We need the first gear of a servo's train, the one on the motor's shaft. Heights are in mm from the motor's front face.

The shaft is 1.012 in diameter and ends at 2.8. Ten fine ribs, 1.09 over their crests, run from 0.8 to 2.4. The motor's fixed nose, 4 across, ends at 0.7.

The gear drives a hardened steel wheel of 35 teeth, module 0.3, pressure angle 20 degrees, whose axis is 6.45 away. The wheel's face spans 1.5 to 2.4. Its profile is shifted by -0.5 module and its tips stand 0.6 module above the pitch circle.

The motor goes in with this gear already fitted, through a hole of 4.05. Stall torque is 2.2 mN m, top speed 22,000 rpm, and the train is greased. Quantity: 100,000 a year.

The centre distance fixes the teeth: 2 x 6.45 / 0.3 - 35 = 8. The profile is shifted by +0.5 module to match the wheel, which also removes most of the undercut that 8 teeth would have.

The tip diameter is 3.24 mm, so the gear passes the 4.05 mm hole. The root is 1.92 mm, leaving 0.46 mm of wall over the shaft.

Tooth force at stall is only 2.2 / 1.2 = 1.8 N. Brass C360 carries that and cuts fast. The blank is turned and drilled from bar, then hobbed; the teeth run the full length, so the hob runs out freely.

The bore is 1.0 mm, a press fit on the shaft that the ribs bite into. A small cone at the mouth starts it straight. At 1.8 mm long and fitted from 0.85, the gear clears the nose by 0.15 mm and overlaps the wheel at both sides.

CAD program (build123d, mm):

```python
"""Pinion. Z = 0 is its end toward the motor, with the bore's cone; fitted, it lies 0.85 from the motor's front face."""

from math import acos, cos, degrees, pi, radians, sin, tan
from build123d import *

MESHES = [(0.3, 8, 35), (0.25, 12, 44), (0.25, 12, 44), (0.35, 9, 31)]
TEETH = [(0.5, 1.4, 0.6), (0.3, 1.35, 0.9), (0.3, 1.35, 0.9), (0.45, 1.4, 0.65)]
PRESSURE_ANGLE, BACKLASH, TIP_CLEARANCE = 20, 0.03, 0.2
ROOT_ROUND = 0.8  # the height of a root's arc, in half widths of its gap
PINION_L = 1.8
PINION_BORE = 1
PINION_LEAD = 0.12
UP = (Align.CENTER, Align.CENTER, Align.MIN)


def polar(r, angle):
    return r * cos(radians(angle)), r * sin(radians(angle))


def gear_plan(module, teeth, shift, addendum, dedendum):
    """Involute teeth with round roots, the first on +X."""
    alpha, pitch_r = radians(PRESSURE_ANGLE), module * teeth / 2
    base_r, tip_r, root_r = pitch_r * cos(alpha), pitch_r + module * addendum, pitch_r - module * dedendum

    def half_tooth(r):
        roll = acos(min(base_r / r, 1))
        return degrees((pi / 2 + 2 * shift * tan(alpha) - BACKLASH / module / 2) / teeth + tan(alpha) - alpha - tan(roll) + roll)

    foot_r = root_r * (1 + ROOT_ROUND * radians(180 / teeth - half_tooth(root_r)))
    start_r = max(base_r, foot_r)
    flank = [(r, half_tooth(r)) for r in (start_r, (start_r + tip_r) / 2, tip_r)]
    foot, step = flank[0][1], 360 / teeth
    tooth = [Edge.make_three_point_arc(*(polar(r, side * half) for r, half in flank)) for side in (-1, 1)]
    tooth += [Edge.make_line(polar(tip_r, -flank[2][1]), polar(tip_r, flank[2][1])), Edge.make_three_point_arc(polar(foot_r, foot), polar(root_r, step / 2), polar(foot_r, step - foot))]
    if foot_r < start_r:
        tooth += [Edge.make_line(polar(foot_r, side * foot), polar(start_r, side * foot)) for side in (-1, 1)]
    rim = Face(Wire([edge.rotate(Axis.Z, k * step) for k in range(teeth) for edge in tooth]))
    return rim if rim.normal_at().Z > 0 else -rim


def pinion_plan(mesh):
    (module, teeth, _), (shift, addendum, mating) = MESHES[mesh], TEETH[mesh]
    return gear_plan(module, teeth, shift, addendum, mating + TIP_CLEARANCE)


with BuildPart() as part:
    with BuildSketch():
        add(pinion_plan(0))
        Circle(PINION_BORE / 2, mode=Mode.SUBTRACT)
    extrude(amount=PINION_L)
    Cone(PINION_BORE / 2 + PINION_LEAD, PINION_BORE / 2, PINION_LEAD, align=UP, mode=Mode.SUBTRACT)

result = part.part
```
